- Function: the last gear in a cart's wheel drive; it turns the axle at a fifth of the countershaft's speed.
- Datum: the axle's centreline.
- Axle seat: 20.03 mm diameter, 13 mm long, against a 24 mm collar. A 6 mm wide key stands 2.5 mm out of it.
- Pinion: 15 teeth, module 1, 20 degrees, profile shift +0.3, 14 mm wide, 45 mm from the axle's centre.
- The case leaves a radius of 39.8 mm.
- Torque: 12 N m in steady running, 28 N m for a few seconds, both ways, at up to 150 rpm. It reverses often, since the cart steers with its wheels.
- Runs in grease, sealed.
- 2,000 a year.

A fifth of the speed from 15 teeth means 75. At module 1 the standard centre distance is (15 + 75) / 2 = 45 mm, so the wheel takes a shift of -0.3 to balance the pinion's. Its tip diameter is 76.4 mm, which leaves 1.6 mm to the case.

At 28 N m the tooth force is 28 / 0.0375 = 747 N. Over 13 mm of width, with a form factor of about 0.4, the root sees some 144 MPa. Wear from constant reversing matters more, so the gear is 16MnCr5, hobbed, case hardened and ground. The teeth are thinned by 0.08 mm for backlash.

The 20 mm bore is pressed on with 0.03 mm of interference. By calculation that grips well beyond 28 N m, so the key doesn't hammer when the drive reverses; its 2.8 mm deep slot is a second safeguard. A 0.5 mm chamfer at one end of the bore starts the press. The web stays solid, which keeps turning and hardening simple.

CAD program (FreeCAD, mm):

```python
"""Axle gear."""

import math
import FreeCAD as App
import Part
from FreeCAD import Vector

SECOND = (1, 15, 75)
SHIFT = 0.3
BACKLASH = 0.08
SECOND_W = 13
GEAR_SEAT = 20
GEAR_KEY = (6, 10, 3.5, 2.8)


def tan(degrees):
    return math.tan(math.radians(degrees))


def polar(radius, degrees):
    return Vector(radius * math.cos(math.radians(degrees)), radius * math.sin(math.radians(degrees)), 0)


def block(x, y, z):
    """A box between two values on each axis."""
    return Part.makeBox(x[1] - x[0], y[1] - y[0], z[1] - z[0], Vector(x[0], y[0], z[0]))


def seat(d, width, lead=0.5):
    """A bore with a lead-in chamfer."""
    bore = Part.makeCylinder(d / 2, width)
    chamfer = Part.makeCone(d / 2, d / 2 + lead, lead, Vector(0, 0, width - lead))
    return bore, chamfer


def gear_outline(module, teeth, shift):
    """Involute teeth, 20 degrees, 2.25 modules deep; one tooth lies on +X."""
    pitch = module * teeth / 2
    base, tip, root = pitch * math.cos(math.radians(20)), pitch + module * (1 + shift), pitch - module * (1.25 - shift)
    involute = lambda r: math.sqrt(r * r / base ** 2 - 1) - math.acos(base / r)
    thick = module * (math.pi / 2 + 2 * shift * tan(20)) - BACKLASH
    half = lambda r: math.degrees(thick / (2 * pitch) + involute(pitch) - involute(r))
    radii = (root, root + 0.4 * (tip - root), tip)
    edges = []
    for k in range(teeth):
        at, on = k * 360 / teeth, (k + 1) * 360 / teeth
        arcs = [
            [polar(r, at - half(r)) for r in radii],
            [polar(tip, at + side * half(tip)) for side in (-1, 0, 1)],
            [polar(r, at + half(r)) for r in reversed(radii)],
            [polar(root, at + half(root)), polar(root, (at + on) / 2), polar(root, on - half(root))],
        ]
        edges += [Part.Arc(*points).toShape() for points in arcs]
    return Part.Face(Part.Wire(edges))


def hub_keyway(key, d, z_from, z_to):
    return block((0, d / 2 + key[3]), (-key[0] / 2, key[0] / 2), (z_from, z_to))


def gear_wheel(stage, width, d, key):
    wheel = gear_outline(stage[0], stage[2], -SHIFT).extrude(Vector(0, 0, width))
    for tool in seat(d, width):
        wheel = wheel.cut(tool)
    return wheel.cut(hub_keyway(key, d, 0, width))


gear = gear_wheel(SECOND, SECOND_W, GEAR_SEAT, GEAR_KEY)

result = gear
Part.show(result)
```
